- Guides one end of an upright worm shaft in a robot's arm joint. Two joints, two ends each: four a year.
- Shaft: 11.94 mm diameter, 50 rpm in both directions, in short runs.
- Housing: a steel block with a 15 mm bore, 8.5 mm deep. Beyond it lies a recess with a thrust bearing, which the piece must not touch.
- It goes in from the block's outer face. At the upper block the shaft ends 2 mm beyond that face; at the lower one it runs on.
- Radial load: up to 800 N for seconds. The thrust bearing takes all end load.
- The joint is open to dust and greased with EP2.

At 50 rpm the shaft's surface moves at only 0.03 m/s, so a plain greased bearing is enough. It is turned from phosphor bronze and reamed in the same chucking, so bore and outside run true.

The outside is 15.03 mm, a 0.03 mm press in the block. The bore is made 12 mm and closes by about as much when pressed in, which leaves some 0.03 mm of play on the shaft.

The body is 7.5 mm long and stops 1 mm short of the thrust bearing's recess. A flange, 19 mm across and 1.5 mm thick, sets that depth by meeting the outer face, and at the upper block the shaft still passes it by 0.5 mm. With the flange the bore is 9 mm long, so 800 N presses at 800 / (12 x 9) = 7.4 MPa, which is light for bronze.

The part in CadQuery (millimetres):

```python
"""Bush."""

import cadquery as cq

PRESS = 0.03  # interference of a bush or dowel
PIN_D, BUSH_D, BUSH_FLANGE = 12, 15, 1.5
FLANGE_D = 19
start = -7.5
edge = 0.3  # lead-in chamfer on every outer corner

bore_r = PIN_D / 2
body_r = (BUSH_D + PRESS) / 2
flange_r = FLANGE_D / 2

half_section = [
    # outside
    (body_r - edge, start),
    (body_r, start + edge),
    (body_r, 0),
    (flange_r - edge, 0),
    (flange_r, edge),
    (flange_r, BUSH_FLANGE - edge),
    (flange_r - edge, BUSH_FLANGE),
    # bore
    (bore_r + edge, BUSH_FLANGE),
    (bore_r, BUSH_FLANGE - edge),
    (bore_r, start + edge),
    (bore_r + edge, start),
]

result = (
    cq.Workplane("XZ")
    .polyline(half_section)
    .close()
    .revolve(360, (0, 0, 0), (0, 1, 0))
)
```
